- Right side of a welded machine cabinet. Behind it lie gas fittings and mains terminals that service staff must reach.
- Datum: y rearward from the machine's front, z up from the floor, x from the wall's outer face.
- Front wall: inner face at y 22. Its top edge is folded back as a flange to y 42, at z 774 to 776.
- Rear wall: inner face at y 698. Nuts stand out of it 12 mm inside the outer face, at z 47, 404 and 769.
- Floor: plate at z 33, with M5 threads 12 mm inside, at y 160 and 560.
- Roof: lies at z 776, with M4 screws 12 mm inside, at y 60, 360 and 660. It is taken off for service.
- Hatch: closed by a screwed cover that lies in the opening with a gap of 1 mm all round. Three bars carry it, welded to the wall's inner face at z 70, 385 and 590.
- Reach needed: y 100 to 620, z 100 to 560.
- Indoors; 300 a year.

A plain sheet of this size would drum, and would offer no edge to weld or screw to. I fold it from 2 mm DC01 with a 22 mm flange on all four sides. The flanges stiffen it and meet front wall, rear wall, floor and roof.

Service needs a large opening, so the wall becomes a frame round a hatch of 600 x 520 mm, with 5 mm corners.

The rest is making room for neighbours. The top flange starts just behind the front wall's own flange, while the web still reaches up under it, so only two small gaps are left in the corner, about 4 x 2 and 2 x 2 mm. Three notches, 10 mm high, let the rear flange pass the nuts. The bottom flange has clearance holes for the floor screws. The top one has three pressed-in M4 nuts, because nobody can hold a loose nut under a closed roof.

CAD program (build123d, mm):

```python
"""Right wall. Here x runs to the right from the machine's middle, so the wall's outer face lies at x 474."""

from typing import NamedTuple
from build123d import *

RIGHT, LEFT, BACK, FRONT, UP, DOWN = (Vector(v) for v in ((1, 0, 0), (-1, 0, 0), (0, 1, 0), (0, -1, 0), (0, 0, 1), (0, 0, -1)))
CUT = Mode.SUBTRACT
THREAD_LOCK = ", thread lock"  # on the short screws that axes and doors shake


def both(half, mid=0):
    return (mid - half, mid + half)


def row(count, pitch, mid=0):
    return [mid + (k - (count - 1) / 2) * pitch for k in range(count)]


def grid(xs, ys, zs):
    """All points with these coordinates; each is one number or several."""
    xs, ys, zs = (v if isinstance(v, (list, tuple)) else [v] for v in (xs, ys, zs))
    return [Vector(x, y, z) for x in xs for y in ys for z in zs]


def seat(at, z_way, x_way=None):
    return Location(Plane(at, x_dir=x_way, z_dir=z_way))


def point_in(frame, at):
    return (frame * Pos(Vector(at))).position


def way_in(frame, way):
    return point_in(frame, way) - frame.position


class Screws(NamedTuple):
    """Like screws: where their heads bear, the way they are driven, and the thickness that they clamp."""

    head: str
    d: int
    length: int
    at: list
    way: Vector
    grip: float
    lock: str = ""

    def within(self, *frames):
        return self._replace(at=[point_in(f, p) for f in frames for p in self.at], way=way_in(frames[0], self.way))


CLEARANCE = {3: 3.4, 4: 4.5, 4.2: 4.5, 5: 5.5, 6: 6.6, 8: 9}
COUNTERBORE = {3: 6.5, 4: 8, 5: 9.5, 6: 11, 8: 14.5}
CLINCH = {3: (4.2, 6.35, 1.5), 4: (5.4, 7.9, 2)}  # self-clinching nuts for 2 mm sheet: hole, and diameter and height of the body
SKIN, WALL, PLATE = 1.5, 2, 3  # cladding, cabinet and small plates; bends have one thickness of inside radius
CORNER_GAP = 0.2
SIDES = both(475)
DEPTH = 720
PLINTH_Z = (17, 27)
BOTTOM = PLINTH_Z[1]
CLAD = 20  # depth of the cladding over the grey cabinet
MID_X = 52  # middle of chamber, table and source
CHAMBER = both(270, MID_X)
CAB_X, CAB_Y, CAB_Z = (SIDES[0] + CLAD, SIDES[1] - 1), (CLAD, DEPTH - CLAD), (BOTTOM + 6, 776)
INNER_Y = (CAB_Y[0] + WALL, CAB_Y[1] - WALL)
FLANGE, FLANGE_LINE = 22, 12
FLANGE_X = (CAB_X[0] + FLANGE_LINE, CHAMBER[0] - FLANGE_LINE, CHAMBER[1] + FLANGE_LINE, CAB_X[1] - FLANGE_LINE)
DOORWAY_Z = (188, 742)
HATCH_Y = both(300, DEPTH / 2)
HATCH_Z = (70, 590)
SWITCH_BOX = ((256, CHAMBER[1]), (INNER_Y[0], 70), (84, 180))
SWITCH_TAB = (32, 22)  # the lug that holds the switch cover: along the partition, and high
DOOR_SEAM = 79
DOOR_GAP = 3
HEADER_Z = 761
DRAWER_CATCH_Z = 60
CATCHES = grid(both(60, DOOR_SEAM), CLAD, HEADER_Z) + grid(MID_X, CLAD, DRAWER_CATCH_Z)
CATCH_W = 40
SEAL_W = 10
SILL_CATCHES = grid(both(DOOR_GAP / 2 + 3 * SKIN + CATCH_W / 2, DOOR_SEAM), CLAD, DOORWAY_Z[0] - SEAL_W / 2)  # they end the sill's lips, under the way of the sheet
PANEL_STRIPS = ((-433, FLANGE_X[1]), FLANGE_X[2:])
COVER_STRIPS = both(248, MID_X)
PANEL_SCREW_Z = (47, 404, 769)
COVER_SCREW_Z = (47, 190, 769)
PORT_Z = (107, 187)
MAINS_AT, GAS_AT = grid(409, DEPTH, PORT_Z)
FUME_Z = 102
FUME_SQUARE = 42
CROSS_TUBE = (60, 40, 3)
GIRDER = (100, 60, 4)
GIRDER_Z = CAB_Z[0] + CROSS_TUBE[1]
PAD_T = 10
PAD_Z = GIRDER_Z + GIRDER[1] + PAD_T
TABLE_Y = 290
X_TRAVEL = 200
Y_TRAVEL = 300
X_AT = 10
Y_AT = 290
BLOCK_H = 28
SCREW_H = 25
NUT_TOP = 35
SADDLE_ROOF = 16
BEAM_DEEP = 50
BEAM_TOP = 68
BEAM_Z = PAD_Z + SCREW_H + NUT_TOP + SADDLE_ROOF + BEAM_TOP
CARRIAGE_T = 15
SLIDE_T = 10
CHAIN_OUT = (19, 41)
CHAIN_R = 48
LINK = 26
CHAIN_FOOT = 18
CHAIN_RISE = 2 * CHAIN_R + 1  # between the pins of its two straights
CHAIN_H = CHAIN_RISE + CHAIN_OUT[0]
CHAIN_TRAY_Z = 366
HEAD_HALF = 24
BOSS_L = CLAD - SKIN
BACKPLATE_X = CHAMBER[0] - WALL - BOSS_L - WALL  # its face
DIN_Y = 332
DIN_Z = 350
DIN_L = 360
INLET_L = 80
WAY_W = 40
WAY_WALL = 1.5
WAY_Y = (130, 590)
WAY_Z = (240, 460)
WAY_L, RISER_L = WAY_Y[1] - WAY_Y[0] - WAY_W, WAY_Z[1] - WAY_Z[0] + WAY_W
BOARD_SIZE = (250, 80)
BOARD_T = 1.6
BOARD_Y = 267
CONTROLLER_Y = 270
NOZZLE_AHEAD = 2 * BLOCK_H + CARRIAGE_T + SLIDE_T + HEAD_HALF  # of the beam's face
SADDLE_MID = TABLE_Y + NOZZLE_AHEAD + BEAM_DEEP / 2  # at mid travel
SADDLE_Y = SADDLE_MID - Y_TRAVEL / 2 + Y_AT
CARRIAGE_X = X_AT - X_TRAVEL / 2
BED = Pos(MID_X, 0, 0)
ON_BED = Pos(0, SADDLE_Y - BEAM_DEEP / 2, BEAM_Z)
ON_GANTRY = Pos(CARRIAGE_X, -BLOCK_H - CARRIAGE_T, 0)
GANTRY = BED * ON_BED
Y_CHAIN = seat((CHAMBER[0] + 27, SADDLE_MID, CHAIN_TRAY_Z), UP, FRONT)
X_CHAIN = Pos(-LINK / 2, BEAM_DEEP - CHAIN_OUT[1] / 2, BEAM_TOP)
X_CHAIN_END, Y_CHAIN_END = CARRIAGE_X + LINK, SADDLE_MID - SADDLE_Y + LINK / 2
INLET_RAIL = seat((CHAMBER[1] + WALL, 530, MAINS_AT.Z + 20), RIGHT, UP)
DRAUGHT_SWITCH = seat((CHAMBER[1] + WALL, 140, 530), RIGHT, UP)
LAMP = seat((CHAMBER[0], 250, 700), RIGHT, BACK)


def panel(y, z, lift=0):
    return Vector(BACKPLATE_X - lift, y, z)


def on_backplate(y, z, lift=0):
    return seat(panel(y, z, lift), LEFT, FRONT)


SERVO_DRIVES = [on_backplate(y, 620) for y in row(3, 55, 490)]
CONTROLLER, LINE_FILTER, BOARD, DIN_RAIL = on_backplate(CONTROLLER_Y, 665), on_backplate(540, DIN_Z), on_backplate(BOARD_Y, 560), on_backplate(DIN_Y, DIN_Z)
WIRE_DUCTS = [on_backplate(sum(WAY_Y) / 2, z) for z in WAY_Z]
RISER_DUCTS = [on_backplate(y, sum(WAY_Z) / 2) * Rot(0, 0, 90) for y in WAY_Y]
FLOOR_SCREWS = Screws("Button", 5, 8, grid(FLANGE_X, (160, 560), CAB_Z[0] + WALL) + grid(FLANGE_X[1:3], 250, CAB_Z[0] + WALL), DOWN, WALL)
ROOF_SCREWS = Screws("Button", 4, 6, grid(FLANGE_X, row(3, 300, DEPTH / 2), CAB_Z[1] + WALL) + grid(MID_X, CLAD + FLANGE_LINE, CAB_Z[1] + WALL), DOWN, WALL)
PANEL_SCREWS = [Screws("Earthing", 4, 8, grid(xs, CAB_Y[1] + PLATE, PANEL_SCREW_Z), FRONT, PLATE) for xs in PANEL_STRIPS]
COVER_SCREWS = Screws("Earthing", 4, 8, grid(COVER_STRIPS, CAB_Y[1] + PLATE, COVER_SCREW_Z), FRONT, PLATE)
CATCH_SCREWS = Screws("Button", 3, 10, grid(both(14), -5, 0), BACK, 5)
DUCT_SCREWS = Screws("Pan", 3, 8, grid(both(FUME_SQUARE / 2, MID_X), CAB_Y[1] + PLATE, both(FUME_SQUARE / 2, FUME_Z)), FRONT, PLATE)
SWITCH_COVER_SCREWS = Screws("Button", 4, 6, grid(CHAMBER[1] - SKIN, both(7, INNER_Y[0] + SWITCH_TAB[0] / 2 + 2), SWITCH_BOX[2][1] + 13), RIGHT, SKIN)
CHAIN_SCREWS = Screws("Countersunk", 4, 8, grid(-CHAIN_FOOT, both(10), 2.5), DOWN, 2.5, THREAD_LOCK)
X_CHAIN_SCREWS = CHAIN_SCREWS.within(ON_GANTRY.inverse() * X_CHAIN * seat((X_CHAIN_END, 0, CHAIN_H), DOWN, RIGHT))
Y_CHAIN_SCREWS = CHAIN_SCREWS.within(GANTRY.inverse() * Y_CHAIN * seat((Y_CHAIN_END, 0, CHAIN_H), DOWN, RIGHT))
CHAIN_TRAY_SCREWS = Screws("Button", 4, 6, grid(CHAMBER[0] + WALL, row(3, 115, 365), CHAIN_TRAY_Z + 27), LEFT, WALL)
SERVO_DRIVE_SCREWS = Screws("Button", 4, 8, grid(0, both(78), 3), DOWN, 3)
CONTROLLER_SCREWS = Screws("Button", 4, 6, grid(both(92), both(40), 2), DOWN, 2)
FILTER_SCREWS = Screws("Button", 4, 6, grid(0, both(52), 2), DOWN, 2)
DIN_SCREWS = Screws("Pan", 4, 5, grid(both(DIN_L / 2 - 10), 0, 1), DOWN, 1)
INLET_SCREWS = DIN_SCREWS._replace(at=grid(both(INLET_L / 2 - 10), 0, 1))
WIRE_DUCT_SCREWS, RISER_SCREWS = (Screws("Button", 4, 6, grid(both(length / 2 - 50), 0, WAY_WALL), DOWN, WAY_WALL) for length in (WAY_L, RISER_L))
BOARD_SCREWS = Screws("Pan", 3, 6, grid(row(3, BOARD_SIZE[0] / 2 - 5), (-23, 35), BOARD_T), DOWN, BOARD_T)
LAMP_SCREWS = Screws("Button", 4, 6, grid(both(150), 0, 2), DOWN, 2)
DRAUGHT_SCREWS = Screws("Button", 4, 6, grid(both(31), 0, 2), DOWN, 2)


def roof_screws(x):
    return ROOF_SCREWS._replace(at=[p for p in ROOF_SCREWS.at if p.X == x])


CLINCHED = {  # the screws for which each sheet has nuts
    "Front wall": [roof_screws(MID_X), CATCH_SCREWS.within(*map(Pos, CATCHES + SILL_CATCHES))],
    "Left partition": [roof_screws(FLANGE_X[1]), CHAIN_TRAY_SCREWS, LAMP_SCREWS.within(LAMP)],
    "Right partition": [roof_screws(FLANGE_X[2]), INLET_SCREWS.within(INLET_RAIL), SWITCH_COVER_SCREWS, DRAUGHT_SCREWS.within(DRAUGHT_SWITCH)],
    "Left wall": [roof_screws(FLANGE_X[0])],
    "Right wall": [roof_screws(FLANGE_X[3])],
    "Rear wall": [*PANEL_SCREWS, COVER_SCREWS, DUCT_SCREWS],
    "Chain tray": [CHAIN_SCREWS.within(Y_CHAIN)],
    "Y chain carrier": [Y_CHAIN_SCREWS],
    "X chain carrier": [X_CHAIN_SCREWS],
    "Backplate": [SERVO_DRIVE_SCREWS.within(*SERVO_DRIVES), CONTROLLER_SCREWS.within(CONTROLLER), FILTER_SCREWS.within(LINE_FILTER), DIN_SCREWS.within(DIN_RAIL),
                  WIRE_DUCT_SCREWS.within(*WIRE_DUCTS), RISER_SCREWS.within(*RISER_DUCTS), BOARD_SCREWS.within(BOARD)],
}


def block(xs, ys, zs, mode=Mode.ADD, r=0, along=Axis.Z):
    """A box between these coordinates; r rounds its edges along one axis."""
    low = Vector(min(xs), min(ys), min(zs))
    box = Solid.make_box(*(Vector(max(xs), max(ys), max(zs)) - low), Plane(low))
    add(box.fillet(r, box.edges().filter_by(along)) if r else box, mode=mode)


def rods(points, way, d, span, mode=Mode.ADD):
    """A cylinder at each point, over span (a length, or from and to) along way."""
    start, end = span if isinstance(span, tuple) else (0, span)
    add([Solid.make_cylinder(d / 2, end - start, Plane(Vector(p) + way * start, z_dir=way)) for p in points], mode=mode)


def holes(points, way, d, span):
    rods(points, way, d, span, CUT)


def clear(screws, sunk=0):
    """Clearance holes, counterbored from sunk above the heads' seats."""
    holes(screws.at, screws.way, CLEARANCE[screws.d], screws.grip)
    if sunk:
        holes(screws.at, -screws.way, COUNTERBORE[screws.d], sunk)


def nut_holes(*sets):
    """For clinch nuts, in the sheet that the screws go into."""
    for screws in sets:
        holes(screws.at, screws.way, CLINCH[screws.d][0], (screws.grip, screws.grip + WALL))


def outline(plane, corners):
    """A sketch through corners (u, v), or (u, v, radius) where it is rounded."""
    with BuildSketch() as sketch:
        Polygon(*[c[:2] for c in corners], align=None)
        for u, v, r in (c for c in corners if len(c) == 3):
            fillet(sketch.vertices().sort_by_distance((u, v, 0))[0], r)
    return plane * sketch.face()


def prism(plane, corners, span, mode=Mode.ADD):
    """An outline extruded over span along the plane's normal."""
    extrude(outline(plane.offset(span[0]), corners), amount=span[1] - span[0], dir=plane.z_dir, mode=mode)


def bent(plane, line, t, span):
    """Sheet t thick on the left of line, over span; a corner's third number is its inside radius, if that isn't t."""
    points = [Vector(c[:2]) for c in line]
    ways = [(b - a).normalized() for a, b in zip(points, points[1:])]
    near, far = [], []
    for corner, p, a, b in zip(line, points, ways[:1] + ways, ways + ways[-1:]):
        q = p + UP.cross(a + b) * (t / (1 + a.dot(b)))
        r, turn = corner[2] if len(corner) == 3 else t, a.cross(b).Z
        near.append((p.X, p.Y, r + t * (turn > 0)) if abs(turn) > 1e-6 else (p.X, p.Y))
        far.append((q.X, q.Y, r + t * (turn < 0)) if abs(turn) > 1e-6 else (q.X, q.Y))
    prism(plane, near + far[::-1], span)


def pan(xs, ys, zs, face, t, without=()):
    """A folded pan that fills the box: its face looks that way, and it has a rim on each side but those left out."""
    low, high = Vector(xs[0], ys[0], zs[0]), Vector(xs[1], ys[1], zs[1])
    rims = [w for w in (RIGHT, LEFT, BACK, FRONT, UP, DOWN) if not w.dot(face) and w not in without]
    for rim in rims:
        along = face.cross(rim)
        plane = Plane((low + high) / 2, x_dir=face, z_dir=along)
        deep, wide, long = (abs((high - low).dot(w)) / 2 for w in (face, rim, along))
        first, last = -along in rims, along in rims
        bent(plane, [(deep, 2 * t * (-rim in rims) - wide), (deep, wide), (-deep, wide)], t, (2 * t * first - long, long - 2 * t * last))
        bent(plane, [(deep - 2 * t, wide), (-deep, wide)], t, ((t + CORNER_GAP) * first - long, long - (t + CORNER_GAP) * last))


def cross_wall(x, face):
    """A wall from front to back, flanged all round."""
    pan(sorted((x, x - face.X * FLANGE)), INNER_Y, CAB_Z, face, WALL)
    block(both(FLANGE, x), (CLAD, CLAD + FLANGE + CORNER_GAP), (CAB_Z[1] - 2 * WALL, CAB_Z[1]), CUT)  # room for the header's flange
    block(sorted((x, x - face.X * WALL)), (INNER_Y[0] + 2 * WALL, CLAD + FLANGE - WALL), (CAB_Z[1] - 2 * WALL, CAB_Z[1] - WALL))  # the web reaches up to it
    for at in PANEL_SCREWS[0].at + PANEL_SCREWS[1].at:
        block((at.X + face.X * 5, at.X - face.X * FLANGE), both(WALL, INNER_Y[1]), both(5, at.Z), CUT)  # notches for the rear wall's nuts
    clear(FLOOR_SCREWS)


with BuildPart() as wall:
    cross_wall(CAB_X[1], RIGHT)
    block(both(WALL, CAB_X[1]), HATCH_Y, HATCH_Z, CUT, r=5, along=Axis.X)
    nut_holes(*CLINCHED["Right wall"])

result = wall.part
```
